Pressing a syringe barrel down into two V notches, with about 20 N, is this part's job in a bench pump. It hangs on a vertical M4 stud, between the 10 mm flange of a knob above and a 7 mm square nut below, and must swing aside freely when loose. The barrel's axis runs 26.5 mm from the stud's axis, at right angles to the arm. Barrels are 16 to 32 mm across, and the notches' flanks rise at 28 degrees from the horizontal. The stud has a pitch of 0.7 mm. Between its threaded boss and the nut, 10 mm of it stands free with the smallest barrel and 27 mm with the largest. The user should feel the grip build up over about one turn instead of all at once. It is wiped with ethanol. We make 300 pumps a year, with one in each.

The arm itself can be the spring. A strip of 301, 1 mm thick and 11.5 wide, reaches 33.5 mm from the stud. Two shallow bends, at 19.5 and 28 mm, drop its tip by 3 mm, so the last stretch slopes at 20 degrees and lies on the barrel 29 to 32 mm out. It presses down and a little toward the stud. As 20 degrees is less than the notches' 28, the barrel stays on both flanks.

With the largest barrel the lever from the flange's edge is 27 mm. Behind that edge only the nut backs the arm, 8.5 mm further on, so the arm gives 3 x 193,000 x 0.958 / (27² x 35.5) = 21 N/mm. The free length of the stud bends too, at about 43 N/mm, which leaves 14 N/mm at the barrel. One turn of the stud thus builds up 10 N, and 20 N takes two turns, one more than asked; with the smallest barrel it takes 1.2. The arm must therefore be cut from 1.2 mm strip instead of the 1 mm drawn: 20 N then takes 1.4 and 0.8 turns, which is about the one asked. At 1 mm the stress is 20 x 27 / 1.92 = 280 MPa. Annealed 304 would take a set at that; hard 301 does not. It is laser cut from hard strip, bent to a 4 mm radius and polished. The 4.2 mm hole turns freely on the stud, and the corners are rounded to 1.5 mm.

The model, in CadQuery:

```python
"""Clamp arm."""

import math

import cadquery as cq

SHEET, CORNER_R = 1, 1.5  # thickness of the strip, and radius of its corners
ARM_W = 11.5
ARM_HOLE = 4.2
ARM_R = 4
ARM_LINE = [(6, 0), (-19.5, 0), (-28, -1), (-33.5, -3)]  # its underside, from the stud


def bent(line, thickness, radius):
    """The section of a bent sheet: it lies to the left of the line, whose corners have that radius."""
    points = [cq.Vector(*point) for point in line]
    directions = [(b - a).normalized() for a, b in zip(points, points[1:])]
    offsets = [cq.Vector(-d.y, d.x) * thickness for d in directions]

    # ends of the straight runs, on both sides of the sheet
    near = [points[0]]
    far = [points[0] + offsets[0]]
    for i, corner in enumerate(points[1:-1]):
        setback = radius * math.tan(directions[i].getAngle(directions[i + 1]) / 2)
        before = corner - directions[i] * setback
        after = corner + directions[i + 1] * setback
        near += [before, after]
        far += [before + offsets[i], after + offsets[i + 1]]
    near.append(points[-1])
    far.append(points[-1] + offsets[-1])

    section = cq.Workplane("YZ").moveTo(far[0].x, far[0].y)
    for side in (near, far[::-1]):
        for i, point in enumerate(side):
            if i > 0 and i % 2 == 0:
                section = section.tangentArcPoint((point.x, point.y), relative=False)
            else:
                section = section.lineTo(point.x, point.y)
    return section.close()


arm = bent(ARM_LINE[::-1], SHEET, ARM_R).extrude(ARM_W / 2, both=True)
arm = arm.faces("<Y or >Y").edges("not |X").fillet(CORNER_R)
arm = arm.copyWorkplane(cq.Workplane("XY", origin=(0, 0, SHEET))).hole(ARM_HOLE)

result = arm
```
